This part closes the service opening under a small camera drone. Positions are in mm: x from the middle, y toward the tail, z up from the ground.

- Frame underside: flat at z = 3, 37.6 wide. Its opening runs to x = ±12.36 and from y = -33.51 to 36.91.
- The frame has 1.3 mm pilot holes at (±14.3, -30.5) and (±14.3, 21).
- Rubber pads of 8 mm stand at (±12, 42.2). Stay above z = 1.5.
- A heat sink that sheds 1.6 W ends at z = 3.6. It covers x = ±10.5, y = -10.7 to 12.8, and has seven lengthwise channels at 2.87 pitch. Cooling air must reach it, and the plugs and leads ahead of it as far as y = -23.
- A downward camera with a 5 mm barrel ends at (0, 17.8, 3.6).
- A power button with a 6 mm stem and an 8 mm inner flange sits at (0, 26.5). Its face is at z = 2.4, and a fingertip must find it.
- Outdoors, in fair weather. Removed for repairs.
- 50,000 a year.

The cover carries almost no load, so it is a 1 mm plate moulded in ABS, with its underside at z = 2. A rim just over 1 mm wide would close the opening, but the pilot holes lie further out. I widen the plate only there, into four ears, and save the weight elsewhere. The screw heads are countersunk, so nothing hangs below.

Four low tongues, 1.4 mm high, drop into the opening and place the cover before the screws go in.

Seven rows of three slots, each 1.7 x 11 mm, follow the heat sink's channels. Two slots of each row lie under the sink and the third ahead of it, under the plugs. Together they open about 380 mm².

The eye for the camera widens from 4.6 mm inside to 6.4 outside, to keep its edge out of the view. Round the button a dish 0.4 mm deep guides the fingertip. Everything opens up or down, so two plain mould halves suffice.

CAD program (CadQuery, mm):

```python
"""Belly cover."""

import math
import cadquery as cq

BELLY_Z = 3
BELLY_OPENING = (12.25, -33.4, 36.8)  # half width, from y, to y, of the tongues that drop into the opening
BELLY_COVER = ((17.3, -34.6, 3), (17.3, -27.5, 2), (13.5, -25, 2), (13.5, 15.5, 2), (17.3, 18, 2), (17.3, 24, 2), (13.5, 26.5, 2), (13.5, 38, 3))  # it has an ear for each screw
BELLY_T = 1
CLEAR = 1.9
STACK_X, STACK_YS = 14.3, (-30.5, -5, 21)
BELLY_SCREWS = ((STACK_X, STACK_YS[0]), (STACK_X, STACK_YS[2]))
BUTTON_SUNK = 0.4
VIDEO = (21, 28, 2.6)
SINK_FINS = 8
SINK_FIN = 0.9
SINK_PITCH = (VIDEO[0] - SINK_FIN) / (SINK_FINS - 1)
VENT, VENT_YS = (1.7, 11), (-17.6, -5.4, 6.8)
FLOW_Y = 17.8
BUTTON_Y = 26.5


def both(half):
    """The whole of an outline or a pattern from its left half."""
    return [*half, *((-x, *rest) for x, *rest in reversed(half))]


def outline(corners, inset=0.0, z=0.0):
    """A closed wire through corners (x, y, radius), counter-clockwise, moved inward by inset."""
    points, bends, edges = [cq.Vector(x, y, z) for x, y, _ in corners], [], []
    for k, (_, _, r) in enumerate(corners):
        a, b = (points[k] - points[k - 1]).normalized(), (points[(k + 1) % len(points)] - points[k]).normalized()
        turn = math.atan2(a.cross(b).z, a.dot(b))
        inward = cq.Vector(0, 0, 1).cross(a + b).normalized()
        tip = points[k] + inward * (inset / math.cos(turn / 2))
        r = max(r - math.copysign(1, turn) * inset, 0.15) if r else 0
        reach = r * abs(math.tan(turn / 2))
        bends.append((tip - a * reach, tip + inward * math.copysign(r / math.cos(turn / 2) - r, turn), tip + b * reach))
    for k, bend in enumerate(bends):
        if corners[k][2]:
            edges.append(cq.Edge.makeThreePointArc(*bend))
        edges.append(cq.Edge.makeLine(bend[2], bends[(k + 1) % len(bends)][0]))
    return cq.Wire.assembleEdges(edges)


def stack(corners, *levels):
    """The outline lofted through levels (z, inset): a wall with its draft and chamfers."""
    return cq.Solid.makeLoft([outline(corners, inset, z) for z, inset in levels], True)


def rectangle(x0, x1, y0, y1, r=0):
    return [(x0, y0, r), (x1, y0, r), (x1, y1, r), (x0, y1, r)]


def peg(x, y, z0, z1, d0, d1):
    return cq.Solid.makeCone(d0 / 2, d1 / 2, z1 - z0, cq.Vector(x, y, z0))


# it has three cooling slots in line with each channel of the heat sink, the flow camera's eye and the power button's dish
half, y0, y1 = BELLY_OPENING
bottom = BELLY_Z - BELLY_T
tongues = [rectangle(half - 1.3, half, y0 + 2, y1 - 2), rectangle(-8, 8, y0, y0 + 1.3), rectangle(-8, 8, y1 - 1.3, y1)]
left, front, rear = (stack(t, (BELLY_Z, 0), (BELLY_Z + 1, 0.02), (BELLY_Z + 1.4, 0.2)) for t in tongues)
cover = (
    cq.Workplane(obj=stack(both(BELLY_COVER), (bottom, 0.4), (bottom + 0.4, 0.02), (BELLY_Z, 0)))
    .union(left)
    .union(left.mirror("YZ"))
    .union(front)
    .union(rear)
)

vents = [((k - (SINK_FINS - 2) / 2) * SINK_PITCH, y) for y in VENT_YS for k in range(SINK_FINS - 1)]
floor = cq.Workplane("XY", origin=(0, 0, bottom))
cover = (
    cover
    .cut(floor.pushPoints(vents).slot2D(VENT[1], VENT[0], 90).extrude(BELLY_T))
    .cut(floor.center(0, BUTTON_Y).circle(3.15).extrude(BELLY_T))
    .cut(floor.pushPoints(both(BELLY_SCREWS)).circle(CLEAR / 2).extrude(BELLY_T))
    .cut(peg(0, FLOW_Y, bottom, BELLY_Z, 6.4, 4.6))
    .cut(peg(0, BUTTON_Y, bottom, bottom + BUTTON_SUNK, 8.6, 6.2))
)
for x, y in both(BELLY_SCREWS):
    cover = cover.cut(peg(x, y, bottom, bottom + 0.65, 3.2, CLEAR))

result = cover
```
